Under a robot's wrist, twelve screw heads of a reducer would gather dust and product. A cover must hide them and carry the cartridge that finds the axis's zero. Datum: the reducer's lower flange face and its vertical axis.

- Flange: 268 mm across. Heads: 16 mm across and 10 high, on a 242 mm circle, the first 15° from x.
- Four M4 threads, 10 mm deep, on a 206 mm circle at 45° to x.
- Inside, a carrier 160 mm across turns ±350°.
- The tool flange, 160 mm across, begins 20 mm below the datum; nothing may reach it.
- Cartridge: M8, radial, on the −x side, 9 mm below the datum, seated 134 mm from the axis. Its sprung pin enters the carrier.
- Splashes, dust; painted.
- 200 a year.

A sheet-metal cap would hide the heads, but it could not guide the cartridge. A solid ring does both. It is turned from 6061 hollow bar, which wastes less metal than a solid billet; aluminium keeps weight off the end of the arm.

The ring is 268 mm outside, level with the flange. Its 172 mm bore stays 6 mm clear of the turning carrier. At 18 mm thick it ends 2 mm above the tool flange, and the cartridge's M8 hole runs through the middle of its thickness.

Twelve pockets, 18 mm across and 11 deep, clear the screw heads by 1 mm at the side and on top. They leave 7 mm of metal below and 4 mm outside. Four 4.5 mm holes pass right through for the M4 screws, on a circle inside the pockets. The screws' heads, 7 mm across and 4 high, end 22 mm below the datum, beside the tool flange and 19.5 mm clear of its rim. The radial hole runs midway between two pockets, so it meets neither.

The model, in FreeCAD:

```python
"""Wrist cover."""

import math
import FreeCAD as App
import Part
from FreeCAD import Vector

RV6_OUTPUT = 160
RV6_FLANGE = 268
RV6_CASE = (242, 12)
CLEARANCE = {3: 3.4, 4: 4.5, 5: 5.5, 6: 6.6, 8: 9, 10: 11, 12: 13.5, 16: 17.5, 24: 25}


def polar(r, degrees):
    return r * math.cos(math.radians(degrees)), r * math.sin(math.radians(degrees))


def ring(circle, count):
    return [Vector(*polar(circle / 2, (k + 0.5) * 360 / count), 0) for k in range(count)]


def drilled(places, d, depth):
    return [Part.makeCylinder(d / 2, depth, place, Vector(0, 0, -1)) for place in places]


def sleeve(inner, outer, z0, z1, edge=0.5):
    """A chamfered ring."""
    base = Vector(0, 0, z0)
    body = Part.makeCylinder(outer / 2, z1 - z0, base).cut(Part.makeCylinder(inner / 2, z1 - z0, base))
    return body.makeChamfer(edge, [e for e in body.Edges if isinstance(e.Curve, Part.Circle)])


WRIST_COVER_T = 18

cover = sleeve(RV6_OUTPUT + 12, RV6_FLANGE, -WRIST_COVER_T, 0, 1.5)
heads = drilled(ring(*RV6_CASE), 18, 11)
screws = drilled(ring(206, 4), CLEARANCE[4], WRIST_COVER_T + 2)
a6_gauge = Part.makeCylinder(
    8 / 2,
    (RV6_FLANGE - RV6_OUTPUT - 12) / 2 + 2,
    Vector(-RV6_FLANGE / 2, 0, -WRIST_COVER_T / 2),
    Vector(1, 0, 0),
)

result = cover.cut(heads + screws + [a6_gauge])
Part.show(result)
```
